The upper jaw of a hand sheet brake is an aluminium extrusion, 3,200 mm long. Steel sheet of up to 0.7 mm and 400 MPa is folded round its front edge, and that edge needs a hard, smooth, replaceable face.

Datum: the finished bend edge is y = 0, y runs rearward, and heights count from the finished underside. The bar's nose has 20 degrees between its flat underside and its sloping top, with a 1.5 mm radius at the tip. It lies 0.5 mm inside the finished faces. On the top, this recess ends 15.7 mm behind the edge. The underside runs back to a heel at about y = 27, which rises 4 mm, leaning forward by 25 degrees.

The inside radius of a bend may be 3 mm at most, and painted faces must not be marked. The sheet presses up with as much as 10.3 kN over 3 m. Outdoor use. Quantity: 2,000 a year.

Steel of 400 MPa would soon dent an edge of aluminium that yields at about 240. Only the edge needs to be harder, so a thin skin of 304 stainless covers the bar. Soft 304 yields at only about 230 MPa, so the strip is ordered cold-rolled, to yield at 500 MPa or more. It stands the rain without a coating that would wear off on the sheet.

At 0.5 mm thick it fills the recess and turns the bar's 1.5 mm nose into a 2 mm bending radius, inside the 3 mm allowed. The bar backs it everywhere: 10.3 kN over 3,000 mm is 3.4 N/mm, which passes straight through.

Roll forming suits a constant section 3,200 mm long. From the sloping top, the strip goes round the nose, back along the underside and up the heel. There its last leg leans forward by 25 degrees, so it hooks behind the bar and cannot drop. The upper edge stops 0.2 mm short of the recess's end. No screw or glue line lies where the sheet bends, and a worn strip slides out endwise once its crimped ends are opened.

The part in CadQuery (millimetres):

```python
"""Nose strip. The stainless edge round which the sheet is bent.

z = 0 is the top of the closed lower jaw, 0.25 mm below the finished underside.
"""

from math import atan2, cos, degrees, radians, sin, tan
import cadquery as cq

LENGTH = 3200
LINER = 0.5
NOSE_RADIUS = 2
JAW_GAP = 0.25  # less than the thinnest sheet
NOSE_ANGLE, CLAMP_FOOT = 20, 28
HEEL_ANGLE, HEEL_HEIGHT = 115, 4.5
NOSE_STRIP_END, RECESS_PLAY = 26.5, 0.2


def step(start, angle, along, aside=0):
    """The point that lies so far along a slanted line, and so far to its left."""
    c, s = cos(radians(angle)), sin(radians(angle))
    return start[0] + along * c - aside * s, start[1] + along * s + aside * c


def on_nose(along, above=0):
    """From the corner in which the nose strip's two outer faces would meet."""
    return step((NOSE_RADIUS - NOSE_RADIUS / tan(radians(NOSE_ANGLE / 2)), JAW_GAP), NOSE_ANGLE, along, above)


def nose_corner(inset):
    radius = NOSE_RADIUS - inset
    return NOSE_RADIUS - radius / tan(radians(NOSE_ANGLE / 2)), JAW_GAP + inset, radius


def outline(*corners):
    """A polygon whose corners with a third number are rounded to that radius; the first is sharp."""
    section = cq.Workplane("YZ").moveTo(*corners[0])
    for before, (u, v, *radius), after in zip(corners, corners[1:], corners[2:] + corners[:1]):
        if radius:
            back = atan2(before[1] - v, before[0] - u)
            onward = atan2(after[1] - v, after[0] - u)
            reach = radius[0] / abs(tan((onward - back) / 2))
            section = section.lineTo(*step((u, v), degrees(back), reach))
            section = section.tangentArcPoint(step((u, v), degrees(onward), reach), relative=False)
        else:
            section = section.lineTo(u, v)
    return section.close()


def folded(thickness, *middle):
    """The section of a bent strip, from its middle line and that line's bend radii."""
    ways = [degrees(atan2(b[1] - a[1], b[0] - a[0])) for a, b in zip(middle, middle[1:])]
    sides = {1: [], -1: []}
    for corner, before, after in zip(middle, ways[:1] + ways, ways + ways[-1:]):
        turn = (after - before + 180) % 360 - 180
        for side, points in sides.items():
            point = step(corner, before + turn / 2, 0, side * thickness / 2 / cos(radians(turn / 2)))
            points.append((*point, *[r - side * (1 if turn > 0 else -1) * thickness / 2 for r in corner[2:]]))
    return outline(*sides[-1], *sides[1][::-1])


def clamp_heel(inset):
    return CLAMP_FOOT - inset / tan(radians((180 - HEEL_ANGLE) / 2)), JAW_GAP + inset


def nose_strip_line():
    half = LINER / 2
    heel = clamp_heel(half)
    return [on_nose(NOSE_STRIP_END, -half), nose_corner(half), (*heel, 1 + half), step(heel, HEEL_ANGLE, HEEL_HEIGHT - LINER - RECESS_PLAY)]


result = folded(LINER, *nose_strip_line()).extrude(LENGTH / 2, both=True)
```
